- Covers the angle sensor on the outer side of a prosthetic knee, and keeps the sensor from creeping off its shaft.
- Datum: the seat on the sensor's mount, a disc 40 mm across. Heights are above it; angles count from the sensor's lug.
- A spigot 36.4 across stands 1 high on the seat.
- The sensor is 22 across and its top lies at 8. It floats on the shaft and must not be clamped, but may lift no more than 0.5. Its lug reaches 17 from the centre.
- Two M2.5 threads in the mount, 15 from the centre at 135 and 315 degrees.
- A 2.5 cable leaves at 270 degrees, its middle 3.5 above the seat.
- Loads: knocks and handling only. Dry, indoors.
- Quantity: two a year.

At two a year a mould is out of the question, and the cap carries only knocks. It is printed in PA12 powder, which lets posts and ring grow inside a thin shell in one piece.

The shell is 40 across and 12 high, with walls and roof of 1.6 and a rounded rim. Inside it measures 36.8, so it centres on the spigot with 0.2 all round. A ring under the roof, 14 to 20 across, ends at 8.3. That leaves the sensor 0.3 to float, yet stops it from working off the shaft.

Two columns, 7.4 across, take countersunk M2.5 screws. They end 1 above the seat, on the spigot, so the screws press on solid columns and don't bend the roof. They pass the sensor's body by 0.3. A slot 3.5 wide, open at the rim and 5.75 high, lets the cap drop over the cable after it is connected.

The model, in OpenSCAD:

```openscad
// Sensor cap.

$fn = 144;

SEAT_DEPTH = 1;
SCREW = 2.5;
CLEARANCE = 2.9;
SINK = 2.24;
ANGLE_CABLE = 2.5;
FORK_R = 20;
POT_D = 22;
POT_T = 7;
POT_FLOAT = 0.3;
CAP_H = 12;
CAP_WALL = 1.6;
CAP_SCREWS = 30;
CAP_TURN = 135;
CAP_ROUND = 2;
eps = 0.01;

// Places its children evenly on a pitch circle.
module circle_of(pcd, count, start = 0) {
    for (k = [0 : count - 1])
        rotate(start + 360 * k / count)
            translate([pcd / 2, 0, 0])
                children();
}

// The bores hang down from z = 0.
module bore(d, depth) {
    translate([0, 0, -depth - eps])
        cylinder(d = d, h = depth + 2 * eps);
}

module countersink(d, across) {
    depth = (across - d) / 2;
    translate([0, 0, -depth])
        cylinder(r1 = d / 2, r2 = across / 2 + eps, h = depth + eps);
}

module sunk(depth) {
    bore(CLEARANCE, depth);
    countersink(CLEARANCE, SINK * SCREW);
}

module ring(inside, outside, height) {
    rotate_extrude()
        translate([inside / 2, 0])
            square([(outside - inside) / 2, height]);
}

module shell() {
    rotate_extrude()
        polygon(concat(
            [[FORK_R - CAP_WALL, 0], [FORK_R, 0]],
            [for (a = [0 : 5 : 90])
                [FORK_R - CAP_ROUND + CAP_ROUND * cos(a),
                 CAP_H - CAP_ROUND + CAP_ROUND * sin(a)]],
            [[0, CAP_H], [0, CAP_H - CAP_WALL],
             [FORK_R - CAP_WALL, CAP_H - CAP_WALL]]
        ));
}

module cable_slot() {
    rotate([90, 0, 0])
        linear_extrude(FORK_R + eps)
            hull()
                for (y = [-4, 4])
                    translate([0, y])
                        circle(d = ANGLE_CABLE + 1);
}

difference() {
    union() {
        shell();
        // keeps the potentiometer on its shaft
        translate([0, 0, SEAT_DEPTH + POT_T + POT_FLOAT])
            ring(POT_D - 8, POT_D - 2, CAP_H - 1 - SEAT_DEPTH - POT_T - POT_FLOAT);
        translate([0, 0, SEAT_DEPTH])
            circle_of(CAP_SCREWS, 2, CAP_TURN)
                cylinder(r = 3.7, h = CAP_H - 1 - SEAT_DEPTH);
    }
    translate([0, 0, CAP_H])
        circle_of(CAP_SCREWS, 2, CAP_TURN)
            sunk(CAP_H - SEAT_DEPTH);
    cable_slot();
}
```
